- Joins the wind rotor of a yacht's generator to the magnet rotor of its alternator, without gearing.
- Positions are in mm along the axis, from the rear face of the rear bearing, positive toward the wind.
- Two 6203 bearings (17 × 40 × 12; inner ring 24.4 outside) at 0 to 12 and 20 to 32, with a spacer between.
- Magnet carrier at −22 to −3: bore 17, keyway 5 wide. It stays on for life.
- Loose collar at 32 to 39, then the hub at 39 to 63: bore 17, keyway 5 wide. The hub must come off by hand once its M16 × 1.5 nut is undone; washer and nut fill 63 to 86.
- Someone must be able to hold the shaft while turning that nut.
- The sleeve round the magnets runs 0.5 mm from the stator.
- Torque 3.7 N m running, 26 N m at the peak of an electrical brake stop; up to 1,800 rpm.
- The front end meets salt spray. 2,000 a year.

With only 0.5 mm of air round the magnets' sleeve, the seats must share one axis. The shaft is turned from 316 bar, which withstands the salt at its front end, and its three seats are ground together between centres.

- Each seat has its own fit on the 17 mm bores: 17.02 mm grips the carrier, 17.005 mm the bearings, and 16.97 mm lets the hub slide off by hand.
- A 23 mm shoulder, 3 mm long, parts carrier and rear bearing. It stays below the inner ring's 24.4 mm, so it cannot rub on the seal. A circlip groove behind the carrier locks that in place.
- Two key seats, 5 mm wide and 3 mm deep, carry the torque. The weakest section between hub and carrier has about 880 mm³ against twisting, so 26 N m give 30 MPa.
- The relief before the thread begins 1 mm inside the hub, so the nut clamps the hub and never runs out of thread.
- A 6 mm hex key fits a socket in the front end, and holds the shaft against the spanner.

The part in CadQuery (millimetres):

```python
"""Shaft.

Z points toward the wind, and Z = 0 is the shaft's rear end, 25.5 mm behind the rear face of the rear bearing.
Positions that end in _X count from a point 49 mm behind that face.
"""

import math
import cadquery as cq

LEAD_IN = 0.5
SHAFT_D = 17
BEARING_W = 12
FRONT_BEARING_X = 69
REAR_BEARING_X = 49
LIP_X = FRONT_BEARING_X + BEARING_W
JOURNAL_GRIP = 0.005
SHAFT_CLIP = (16.2, 20.8, 1, 1.1)  # DIN 471 17
SHAFT_BACK_X, CARRIER_X, SHOULDER_X, SHOULDER_D, SHAFT_END_X = 23.5, 27, 46, 23, 137
THREAD_D = 16
THREAD_X = 114
RELIEF_D = 13.7
RELIEF_W = 3
CARRIER_GRIP, HUB_PLAY, JOURNAL_X, UNDERCUT_D, UNDERCUT_W = 0.02, 0.03, LIP_X + 1, 16.6, 2
SOCKET, SOCKET_DEPTH, SOCKET_DRILL, SOCKET_DRILL_DEPTH, SOCKET_MOUTH = 6.1, 7, 6.2, 10, 8  # for a 6 mm hex key
CENTRE_D = 4
KEY = 5
KEY_SEAT = 5.5
HUB_KEY_L = 18
CARRIER_KEY_L = 16
HUB_X = 88
SEAT_X = 112
KEYS = [((CARRIER_X + SHOULDER_X) / 2, CARRIER_KEY_L), ((HUB_X + SEAT_X) / 2, HUB_KEY_L)]


def lean(length, angle):
    return length * math.tan(math.radians(angle))


def drill_point(diameter, angle=140):
    return lean(diameter / 2, 90 - angle / 2)


rear, journal, front = ((SHAFT_D + fit) / 2 for fit in (CARRIER_GRIP, JOURNAL_GRIP, -HUB_PLAY))
groove, groove_x, thread, relief_x = SHAFT_CLIP[0] / 2, CARRIER_X - SHAFT_CLIP[3], THREAD_D / 2, THREAD_X - RELIEF_W
undercut_x, floor_x = REAR_BEARING_X + UNDERCUT_W, SHAFT_END_X - SOCKET_DRILL_DEPTH
part = (
    cq.Workplane("XZ", origin=(0, 0, -SHAFT_BACK_X))
    .polyline([
        # centre hole, carrier seat with its circlip groove, shoulder
        (0, SHAFT_BACK_X + drill_point(CENTRE_D, 60)), (CENTRE_D / 2, SHAFT_BACK_X), (rear - LEAD_IN, SHAFT_BACK_X),
        (rear, SHAFT_BACK_X + LEAD_IN), (rear, groove_x), (groove, groove_x), (groove, CARRIER_X), (rear, CARRIER_X),
        (rear, SHOULDER_X), (SHOULDER_D / 2, SHOULDER_X), (SHOULDER_D / 2, REAR_BEARING_X),
        # journal, hub seat, thread
        (UNDERCUT_D / 2, REAR_BEARING_X), (UNDERCUT_D / 2, undercut_x), (journal, undercut_x), (journal, JOURNAL_X),
        (front, JOURNAL_X), (front, relief_x - LEAD_IN), (front - LEAD_IN, relief_x), (RELIEF_D / 2, relief_x),
        (RELIEF_D / 2, THREAD_X), (thread, THREAD_X), (thread, SHAFT_END_X - 1), (thread - 1, SHAFT_END_X),
        # centre hole and the socket's pilot
        (SOCKET_MOUTH / 2, SHAFT_END_X), (SOCKET_DRILL / 2, SHAFT_END_X - drill_point(SOCKET_MOUTH - SOCKET_DRILL, 60)),
        (SOCKET_DRILL / 2, floor_x), (0, floor_x - drill_point(SOCKET_DRILL))])
    .close()
    .revolve(360, (0, 0, 0), (0, 1, 0))
)
# key seats
for x, length in KEYS:
    part = part.cut(
        cq.Workplane("YZ", origin=(KEY_SEAT, 0, x - SHAFT_BACK_X))
        .slot2D(length, KEY, 90)
        .extrude(KEY)
    )
# a hex key holds the shaft against the spanner
part = part.cut(
    cq.Workplane("XY", origin=(0, 0, SHAFT_END_X - SHAFT_BACK_X))
    .transformed(rotate=(0, 0, 30))
    .polygon(6, SOCKET, circumscribed=True)
    .extrude(-SOCKET_DEPTH)
)

result = part
```
